Owners of our camera quadcopter fit these guards round the outer side of each propeller: four per aircraft, 120,000 a year. Datum: rotor axis, 0° outward, z up from two screw faces in the pod.

The faces are at radius 15, ±28°, and take 2 x 8 mm tapping screws from below. Two uprights, 4.3 mm thick, stand at radius 18, ±52°. The way in is a slot through the pod's round wall, 25.5 mm in radius: 43 mm wide, from z 0 down to −3.2. Behind it a 4.2 mm boss crosses the slot's height at radius 20, 0°.

The blades reach 122 mm radius. Their tips sweep z 29 to 32, and their lowest point is z 24 near the hub. Cover at least 100° of the disc and stay within 155 mm of the axis. A 3 N push anywhere on the guard must not bring it into the blades. It will hit walls and trees. Keep it light.

A guard must bend and come back, so polypropylene suits it, injection moulded in one piece.

The rim stands at z 28 to 33, level with the blade tips and 12.5 mm outside them, and spans about 116° between two end balls. Two spokes fork on the way out and hold it at four points. They run below the blades and reach blade height only beyond the tips.

Stiffness comes from depth: band, spokes and rim are channels that open upward, with 1.1 mm walls, 10 mm deep at the root and 5 mm at the rim. An open channel also leaves the mould without slides. I estimate that 3 N upward on a corner leaves only 1 mm to the blades. That must be tested.

The root is 3 mm thick. Two open eyes snap round the uprights and hold the guard while two screws pull its lobes up to their faces. A gap between the lobes clears the boss.

CAD program (CadQuery, mm):

```python
"""Guard."""

import math
import cadquery as cq

CLEAR_D = 2.3
BOSS_D = 4.2
POD_R = 25.5
POD_SCREW_R, POD_SCREW_ANGLES, RING_SCREW_R = 18, (52, -52, 120, -120), 20
GUARD_SLOT_HALF, GUARD_T, GUARD_SCREW_R, GUARD_SCREW_ANGLES = 21.5, 3, 15, (28, -28)
GUARD_FRONT, GUARD_CORNER, GUARD_BALL = (137, 39), (102, 96), (74, 119)
GUARD_KNEES, GUARD_FORKS, GUARD_ROOTS = [(105, 46), (93, 57)], [(49.5, 29.3), (48, 35.3)], [(20.8, 18.7), (16.9, 22.4)]
GUARD_TOP, GUARD_RIM_H, GUARD_ROOT_H = 33, 5, 10
GUARD_OVER = [(31, 0), (112, 6), (128, 17), (133.5, GUARD_TOP)]  # the spokes' upper and lower edges: radius, z
GUARD_UNDER = [(31, -GUARD_ROOT_H), (114, -1.5), (133, 12.5), (138, GUARD_TOP - GUARD_RIM_H)]
GUARD_BAR, GUARD_WALL, GUARD_BALL_D, GUARD_BAND_R, GUARD_BAND_ANGLE = 4.4, 1.1, 10, 28, 42
GUARD_LOBE_D, GUARD_EYE_D, GUARD_POCKET_ANGLES = 5.2, 7.8, (18, 31, -18, -31)


def lean(height, angle):
    return abs(height) * math.tan(math.radians(angle))


def round_pod(r, angles):
    return [cq.Location((0, 0, 0), (0, 0, 1), a) * cq.Location((r, 0, 0)) for a in angles]


def copies(shape, places):
    return cq.Compound.makeCompound([shape.moved(place) for place in places])


POD_POSTS = round_pod(POD_SCREW_R, POD_SCREW_ANGLES)
GUARD_POSTS = round_pod(GUARD_SCREW_R, GUARD_SCREW_ANGLES)


def block(length, width, z0, z1, draft):
    """A rib, pad or window, length x width at z0, that narrows toward z1."""
    less = lean(z1 - z0, draft)
    return (
        cq.Workplane("XY", origin=(0, 0, z0))
        .rect(length, width)
        .workplane(offset=z1 - z0)
        .rect(length - 2 * less, width - 2 * less)
        .loft(ruled=True)
        .val()
    )


def mitred(points, distance):
    """The outline at a distance outside an anticlockwise run of points; where the run doubles back, it ends square."""
    run, out = [cq.Vector(*p) for p in points], []
    for a, b, c in zip(run[-1:] + run, run, run[1:] + run[:1]):
        m, n = ((q - p).cross(cq.Vector(0, 0, 1)).normalized() for p, q in ((a, b), (b, c)))
        if a == c:
            out += [b + m * distance, b + n * distance]
        else:
            out += [b + (m + n) * (distance / (1 + m.dot(n)))]
    return out


def guard_dish(profile, inset=0.0):
    """All that lies above one of the guard's dished faces."""
    outline = [(-inset, profile[0][1]), *profile, (200, profile[-1][1]), (200, 100), (-inset, 100)]
    return cq.Workplane("XZ").polyline(mitred(outline, -inset)).close().revolve(360, (0, 0), (0, 1))


def guard_bars(points, bottom, inset):
    """Drafted bars along a run of points."""
    sections = []
    for z in (bottom, GUARD_TOP + 1):
        outline = mitred(points, GUARD_BAR / 2 - inset + math.copysign(lean(z, 0.55), z))
        sections.append(cq.Wire.makePolygon([p + cq.Vector(0, 0, z) for p in outline], close=True))
    return cq.Workplane(obj=cq.Solid.makeLoft(sections, True))


def guard_frame(inset=0.0):
    """Band, forked spokes and rim; or the channels in them."""
    low, knees, band = -GUARD_ROOT_H - 1, GUARD_KNEES, GUARD_BAND_ANGLE - 5 * inset
    spoke = guard_bars([GUARD_ROOTS[0], knees[0], GUARD_FRONT, knees[0], *GUARD_FORKS, knees[1], GUARD_CORNER, knees[1], GUARD_ROOTS[1]], low, inset)
    half = [GUARD_FRONT, GUARD_CORNER, GUARD_BALL]
    rim = [(x, -y) for x, y in half[::-1]] + half

    head = (GUARD_BAR - 0.2) / 2 - inset
    foot = head - lean(1 - low, 0.6)
    frame = (
        cq.Workplane("XZ")
        .polyline([
            (GUARD_BAND_R - foot, low),
            (GUARD_BAND_R + foot, low),
            (GUARD_BAND_R + head, 1),
            (GUARD_BAND_R - head, 1),
        ])
        .close()
        .revolve(2 * band, (0, 0), (0, 1))
        .rotate((0, 0, 0), (0, 0, 1), -band)
    )
    if inset:  # one rib runs from the fork to the root, where two would leave slits too narrow to mould, and two brace the band
        apex, root = ((cq.Vector(*a) + cq.Vector(*b)) * 0.5 for a, b in (GUARD_FORKS, GUARD_ROOTS))
        along = cq.Location(cq.Plane((apex + root) * 0.5, apex - root, (0, 0, 1)))
        spoke = spoke.cut(copies(block((apex - root).Length + 3, 1.3, low, GUARD_RIM_H, 0.55), [along]))
        frame = frame.cut(copies(block(GUARD_BAR, GUARD_WALL, low, GUARD_RIM_H, 0.55), round_pod(GUARD_BAND_R, (12, -12))))
    return (
        frame.union(spoke)
        .union(spoke.mirror("XZ"))
        .intersect(guard_dish(GUARD_UNDER, inset))
        .cut(guard_dish(GUARD_OVER))
        .union(guard_bars(rim + rim[-2:0:-1], GUARD_TOP - GUARD_RIM_H + inset, inset))
    )


GUARD_BALLS = [cq.Location((GUARD_BALL[0], side * GUARD_BALL[1], GUARD_TOP - GUARD_RIM_H / 2)) for side in (1, -1)]


def guard_pockets():
    return copies(block(3.4, 4, 0, -GUARD_T / 2, 3), round_pod(POD_R - 2.5, GUARD_POCKET_ANGLES))


def guard_root():
    eyes = [place.toTuple()[0][:2] for place in POD_POSTS[:2]]
    screws = [place.toTuple()[0][:2] for place in GUARD_POSTS]
    slot = 2 * screws[0][1] - GUARD_LOBE_D
    window = cq.Workplane("XY", origin=(eyes[0][0] - 2.2, 0, 0)).box(
        POD_R, 2 * GUARD_SLOT_HALF - 1, 4 * GUARD_T, centered=(False, True, True)
    )
    return (
        cq.Workplane("XY", origin=(0, 0, -GUARD_T))
        .circle(POD_R + 1)
        .circle(POD_SCREW_R + 1)
        .extrude(GUARD_T)
        .pushPoints(eyes)
        .circle(GUARD_EYE_D / 2)
        .extrude(GUARD_T)
        .intersect(window)
        .pushPoints(eyes)
        .circle(BOSS_D / 2 + 0.15)
        .cutBlind(GUARD_T)
        .pushPoints([(x - 2.5, y) for x, y in eyes])
        .rect(5, BOSS_D - 0.5)
        .cutBlind(GUARD_T)
        .pushPoints([(RING_SCREW_R - 5, 0)])  # clears the boss behind the pod's slot
        .slot2D(7 + slot, slot)
        .cutBlind(GUARD_T)
        .pushPoints([(x + 3.5, y) for x, y in screws])
        .slot2D(7 + GUARD_LOBE_D, GUARD_LOBE_D)
        .extrude(GUARD_T)
        .pushPoints(screws)
        .circle(CLEAR_D / 2)
        .cutBlind(GUARD_T)
    )


def make_guard():
    """Its root goes through the pod's slot: two eyes snap round the uprights, and two screws draw its lobes up to their faces."""
    ball = cq.Workplane("XY").sphere(GUARD_BALL_D / 2).rotate((0, 0, 0), (0, 0, 1), -45).val()
    hollow = cq.Workplane("XY").sphere(GUARD_BALL_D / 2 - 2).val()
    mouth_r = (GUARD_BALL_D - 4) / 2
    mouth = cq.Solid.makeCone(mouth_r, mouth_r + lean(GUARD_BALL_D, 1), GUARD_BALL_D)
    above = cq.Workplane("XY", origin=(0, 0, GUARD_TOP)).rect(400, 400).extrude(10)
    return (
        guard_frame()
        .cut(guard_frame(GUARD_WALL))
        .union(guard_root())
        .cut(guard_pockets())
        .union(copies(ball, GUARD_BALLS))
        .cut(copies(hollow, GUARD_BALLS))
        .cut(copies(mouth, GUARD_BALLS))
        .cut(above)
    )


result = make_guard()
```
